Please design the beam that joins six road wheels to the frame of a tracked sprayer. There is one in each track, 300 a year. Lengths run forward from the first wheel's axle, heights up from the ground.

- **Axles:** every 200 mm from 0 to 1,000, at height 94. Their shoulders are 128 mm apart, with M12 ends beyond for nuts. Wheels must come out downward.
- **Frame feet:** two plates, 112 wide and 130 long, centred at 200 and 900, undersides at height 158. Each has four M12 bolts, ±40 across and ±50 along.
- **End wheels:** toothed, 113 mm tip radius, teeth 18 mm thick. The rear one is centred between −170 and −110 at height 192, the front one at 1,105 and height 215.
- **Belt:** its guide lugs reach height 60 under the beam, and it climbs at both ends.

The worst load is 2,650 N on any one wheel. The inside fills with mud.

A channel that opens downward holds the axles in its two legs and the frame's feet on its web. It is one piece of 3 mm S235, laser cut and folded twice, 134 mm wide outside, 84 high and 1,080 long. The open underside lets mud fall out.

Slots 12.4 mm wide run up from the lower edge, so with the track off, a wheel drops out once its nuts are loose. The axles bear on the slots' closed ends, so the nuts don't carry the weight.

The weakest sections are at the slots, where the legs keep 58 mm. The rear wheel asks most: it hangs 200 mm behind the middle of the rear foot, so 2,650 N gives 530 N m on 5,430 mm³, or 98 MPa.

Notches 34 mm wide in both ends of the web let the 18 mm teeth pass. The legs' lower corners are cut off where the belt climbs. The lower edge is at height 74, 14 mm above the guide lugs.

The part in FreeCAD (millimetres):

```python
"""Track beam. x runs across from its middle, y forward with the first wheel's axle at 285, z up from the ground."""

import FreeCAD as App
import Part
from FreeCAD import Vector

X, Y, Z = Vector(1, 0, 0), Vector(0, 1, 0), Vector(0, 0, 1)
CLEAR = {3: 3.4, 4: 4.5, 5: 5.5, 6: 6.6, 8: 9, 10: 11, 12: 13.5}  # ISO 273 medium
CARCASS = 22
LUG_H = 18
RUN_Z = CARCASS + LUG_H
WHEEL_D = 110
WHEEL_R = WHEEL_D / 2 - 1  # the rims sink into the rubber
WHEEL_Z = RUN_Z + WHEEL_R
WHEEL_Y = [285 + 200 * k for k in range(6)]
SMALL_BEARING = (20, 47, 14)
AXLE_SHOULDER = 26
HUB_END, BEAM_IN, BEAM_T = 52, 64, 3
BEAM_OUT = BEAM_IN + BEAM_T
HUB_SEAT = HUB_END - SMALL_BEARING[2]
AXLE_END = BEAM_OUT + 15
JOURNAL = 19.98  # g6: the inner rings stand still, and slide on
WHEEL_AXLE = [(12, -AXLE_END, -BEAM_IN), (JOURNAL, -BEAM_IN, -HUB_SEAT), (AXLE_SHOULDER, -HUB_SEAT, HUB_SEAT), (JOURNAL, HUB_SEAT, BEAM_IN), (12, BEAM_IN, AXLE_END)]
BEAM_Y, BEAM_Z = (240, 1320), (74, 158)
FOOT_BOLTS = [(u, v) for u in (-40, 40) for v in (-50, 50)]
CROSS_Y = (485, 1185)


def pierce(d, points, axis=Z, reach=8):
    """Round holes that reach as far to each side of their points."""
    return [Part.makeCylinder(d / 2, 2 * reach, p - axis * reach, axis) for p in points]


def window(across, along, points, size, reach=8):
    """Slots through a wall, size being their width and overall length."""
    normal = across.cross(along)
    r = size[0] / 2
    u, v = across * r, along * (size[1] / 2 - r)
    slots = []
    for point in points:
        p = point - normal * reach
        edges = [
            Part.LineSegment(p + u - v, p + u + v).toShape(),
            Part.Arc(p + u + v, p + v + along * r, p - u + v).toShape(),
            Part.LineSegment(p - u + v, p - u - v).toShape(),
            Part.Arc(p - u - v, p - v - along * r, p + u - v).toShape(),
        ]
        slots.append(Part.Face(Part.Wire(edges)).extrude(normal * (2 * reach)))
    return slots


def round_top(block, x, z, r):
    """Round the two long edges at the top of a block."""
    edges = [
        e for e in block.Edges
        if abs(abs(e.CenterOfMass.x) - x) < 1e-4 and abs(e.CenterOfMass.z - z) < 1e-4
    ]
    return block.makeFillet(r, edges)


AXLE_SLOT = (12.4, 52.4)
AXLE_SLOT_OFF = AXLE_SLOT[1] / 2 - WHEEL_AXLE[0][0] / 2

(rear, front), (low, top) = BEAM_Y, BEAM_Z

# bent sheet, with an inner radius equal to its thickness
leg = [(rear, top), (front, top), (front, low + 22), (front - 16, low), (rear + 24, low), (rear, low + 22)]
outline = Part.makePolygon([Vector(-BEAM_OUT, y, z) for y, z in leg + leg[:1]])
outside = Part.Face(outline).extrude(X * (2 * BEAM_OUT))
outside = round_top(outside, BEAM_OUT, top, 2 * BEAM_T)
inside = Part.makeBox(2 * BEAM_IN, front - rear + 2, top - BEAM_T - low + 1, Vector(-BEAM_IN, rear - 1, low - 1))
inside = round_top(inside, BEAM_IN, top - BEAM_T, BEAM_T)
beam = outside.cut(inside)

cuts = window(Y, Z, [Vector(0, y, WHEEL_Z - AXLE_SLOT_OFF) for y in WHEEL_Y], AXLE_SLOT, 80)  # the axles bear on the ends of these
cuts += window(X, Y, [Vector(0, rear, top), Vector(0, front + 20, top)], (34, 130))  # room for the teeth
cuts += pierce(CLEAR[12], [Vector(u, y + v, top) for y in CROSS_Y for u, v in FOOT_BOLTS])
beam = beam.cut(cuts).removeSplitter()

result = beam
Part.show(result)
```
